Job: carry drive from a thin brass wheel, which turns with this pinion on a fixed pin, up to the next wheel of a servo's train. All heights are from this pinion's lower end.

The pin is hardened and 2.02 mm across. The pinion rests on a floor at -0.05, and a bronze bush closes the space at 2.45. Beside it the motor's face stands at 0.05, and its edge comes within 1.55 mm of the pin's axis. The brass wheel lies at 0.25 to 0.95 and has a socket with twelve tooth-shaped slots, 3.84 mm across. The driven wheel has 48 teeth, module 0.3, shift -0.4, and stands 9 mm away at 1.35 to 2.35.

Speed reaches 3,770 rpm, torque 0.06 N m at stall, in grease. We cannot grind bores under 3 mm. Yearly need: 3,000.

Nine millimetres at module 0.3 leaves 12 teeth for the pinion, shifted outward by 0.4 modules. Between tooth root and bore there is then only 0.52 mm of steel. A hard case from both sides would leave little core, so I choose 42CrMo4 and harden it right through.

The bore is too small to grind, so it is reamed to 2.05 mm before hardening. The 0.03 mm of play on the pin leaves room for distortion, and this early in the train it hardly shows at the output.

It has three steps. At the bottom a 2.9 mm thrust collar, 0.25 mm high, passes the motor's edge with 0.1 mm to spare and lifts the brass wheel over the motor. Then come teeth turned down to 3.9 mm, which bite 0.03 mm a side into the wheel. Above them stand 1.45 mm of full teeth. The total height is 2.4 mm.

CAD program (CadQuery, mm):

```python
"""Lower pinion."""

import math
import cadquery as cq

CHANNEL_Z, DECK_Z = 13.7, 14.9
FACE_GAP = 0.2
PRESSURE_ANGLE, THINNING = 20, 0.02  # a tooth is thinned by this share of its module, and a mesh has both gears' thinning as backlash


class Gear:
    def __init__(self, module, teeth, shift, thinning=THINNING):
        self.module = module
        self.teeth = teeth
        self.shift = shift
        self.thinning = thinning


LOWER_PINION = Gear(0.3, 12, 0.4)
LOWER_WHEEL_T = 0.7
REAR_WHEEL_T = 1
END_PLAY = 0.05
PINION_BORE = 2.05
THRUST_D, THRUST_H = 2.9, 0.1
LOWER_STUB = (3.9, 3.3)
MOTOR_TOP = 13.8


def pitch_r(gear):
    return gear.module * gear.teeth / 2


def tip_r(gear):
    return pitch_r(gear) + gear.module * (1 + gear.shift)


def root_r(gear):
    return pitch_r(gear) - gear.module * (1.25 - gear.shift)


def polar(r, degrees):
    return r * math.cos(math.radians(degrees)), r * math.sin(math.radians(degrees))


LOWER_GEAR_Z = CHANNEL_Z + END_PLAY
LOWER_WHEEL_Z = MOTOR_TOP + FACE_GAP
REAR_WHEEL_Z = DECK_Z + FACE_GAP
OUTPUT_GEAR_Z = REAR_WHEEL_Z + REAR_WHEEL_T + FACE_GAP
BUSH_Z = OUTPUT_GEAR_Z - THRUST_H
LOWER_PINION_TOP = BUSH_Z - END_PLAY


def half_tooth(gear, r):
    """Half the angle that an involute tooth takes up at radius r."""
    pressure = math.radians(PRESSURE_ANGLE)
    at_r = math.acos(min(pitch_r(gear) * math.cos(pressure) / r, 1))
    thickness = gear.module * (math.pi / 2 + 2 * gear.shift * math.tan(pressure) - gear.thinning)
    return math.degrees(thickness / (2 * pitch_r(gear)) + math.tan(pressure) - pressure - math.tan(at_r) + at_r)


def toothed_outline(plane, gear, tip):
    """Involute teeth up to the radius tip, the first on +X, each flank in two arcs."""
    root = root_r(gear)
    foot = max(root, pitch_r(gear) * math.cos(math.radians(PRESSURE_ANGLE)))
    radii, pitch = [foot + (tip - foot) * (k / 4) ** 1.5 for k in range(5)], 360 / gear.teeth
    outline = plane.moveTo(*polar(root, -half_tooth(gear, root)))
    for k in range(gear.teeth):
        rising, falling = [[polar(r, k * pitch + side * half_tooth(gear, r)) for r in radii] for side in (-1, 1)]
        if foot > root:
            outline = outline.lineTo(*rising[0])
        outline = (
            outline.threePointArc(rising[1], rising[2])
            .threePointArc(rising[3], rising[4])
            .threePointArc(polar(tip, k * pitch), falling[4])
            .threePointArc(falling[3], falling[2])
            .threePointArc(falling[1], falling[0])
        )
        if foot > root:
            outline = outline.lineTo(*polar(root, k * pitch + half_tooth(gear, root)))
        outline = outline.threePointArc(polar(root, (k + 0.5) * pitch), polar(root, (k + 1) * pitch - half_tooth(gear, root)))
    return outline.close()


def stepped_pinion(gear, steps):
    """Steps of (diameter, length) from below, toothed where they stand over the root."""
    pinion = cq.Workplane("XY")
    z = 0
    for d, length in steps:
        plane = cq.Workplane("XY", origin=(0, 0, z))
        outline = toothed_outline(plane, gear, d / 2) if d / 2 > root_r(gear) else plane.circle(d / 2)
        pinion = pinion.union(outline.extrude(length))
        z += length
    return pinion


LOWER_PINION_STEPS = [(THRUST_D, LOWER_WHEEL_Z - LOWER_GEAR_Z), (LOWER_STUB[0], LOWER_WHEEL_T),
                      (2 * tip_r(LOWER_PINION), LOWER_PINION_TOP - LOWER_WHEEL_Z - LOWER_WHEEL_T)]

result = (
    stepped_pinion(LOWER_PINION, LOWER_PINION_STEPS)
    .faces("<Z")
    .workplane(origin=(0, 0, 0))
    .hole(PINION_BORE)
)
```
